Hips and waist of a humanoid robot turn on crossed pins. This fork holds one pair of pins and bolts to the limb or trunk.

Requirements, measured from the crossing point of the pins:
- The cross between the ears is a 30 mm cube, with a 1 mm thrust washer on each side.
- Each 8 mm pin runs in a drawn-cup needle bearing, 12 mm outside and 10 mm long.
- The opposing fork swings in the throat; its corners reach 29.1 mm from the centre.
- The limb's flat face lies 40 mm away, with four M4 threads, 10 mm deep, on 18 × 14 mm. The 18 mm lies along the pins.
- Drive rods beside the joint load it with up to 4 kN along the limb, either way. Body weight adds 243 N.
- 4 are needed a year.

The throat sets the shape. The other fork sweeps out to 29.1 mm, so the floor lies 30 mm from the pins. The screws must go in from that floor, and their 4 mm heads sit in pockets 4.5 mm deep, where the sweep can't touch them.

The ears stand 32.1 mm apart: the cube, two washers and 0.1 mm of play. Each is 10 mm thick, as long as its bearing, and 26 mm wide. Beside the bearing seat that leaves 14 × 10 mm of metal, so half of 4.24 kN gives 15 MPa.

I mill it from a block of 7075-T6. Both seats are reamed in line to 11.97 mm before the throat is opened, while the block is still stiff, so that the two bearings share one axis.

The base is 10 mm thick and keeps 5.5 mm under the screw heads. Each screw takes about 1 kN when the rods push.

The model, in build123d:

```python
"""Joint fork."""

from build123d import *

CLEAR = {2: 2.4, 2.5: 2.9, 3: 3.4, 4: 4.5, 5: 5.5, 6: 6.6, 8: 9}
EDGE_BREAK = 0.4
CROSS = 30
NEEDLE_SEAT = 11.97
FORK_GAP, FORK_EAR, FORK_W, FORK_THROAT, FORK_BASE = CROSS + 2.1, 10, 26, 30, 10
FORK_HOLES = (18, 14)
DOWN = (0, 0, -1)
ON = (Align.CENTER, Align.CENTER, Align.MIN)


def facing(point, normal):
    return Location(Plane(point, z_dir=normal))


def bore(d, depth, start=0.0):
    """A round hole, down from each current location."""
    add(Solid.make_cylinder(d / 2, depth + start, Plane.XY.offset(-depth)), mode=Mode.SUBTRACT)


def grid_points(a, b):
    return [(x * a / 2, y * b / 2) for x in (1, -1) for y in (1, -1)]


def fork_ears():
    """Two ears that hang from the fork's throat, round about the pins' axis x."""
    with BuildPart() as ears:
        with BuildSketch(Plane.YZ):
            Circle(FORK_W / 2)
            Rectangle(FORK_W, FORK_THROAT, align=(Align.CENTER, Align.MIN))
            Circle(NEEDLE_SEAT / 2, mode=Mode.SUBTRACT)
        extrude(amount=FORK_GAP / 2 + FORK_EAR, both=True)
        chamfer(ears.edges().filter_by(GeomType.CIRCLE).filter_by(lambda e: e.radius < FORK_W / 3), EDGE_BREAK)
        Box(FORK_GAP, 2 * FORK_W, 3 * FORK_THROAT, mode=Mode.SUBTRACT)
    return ears.part


with BuildPart() as fork:
    add(fork_ears())
    with Locations((0, 0, FORK_THROAT)):
        Box(FORK_GAP + 2 * FORK_EAR, FORK_W, FORK_BASE, align=ON)
    with Locations(*[facing((x, y, FORK_THROAT), DOWN) for x, y in grid_points(*FORK_HOLES)]):
        bore(CLEAR[4], FORK_BASE)
        bore(8, 4.5)

result = fork.part
```
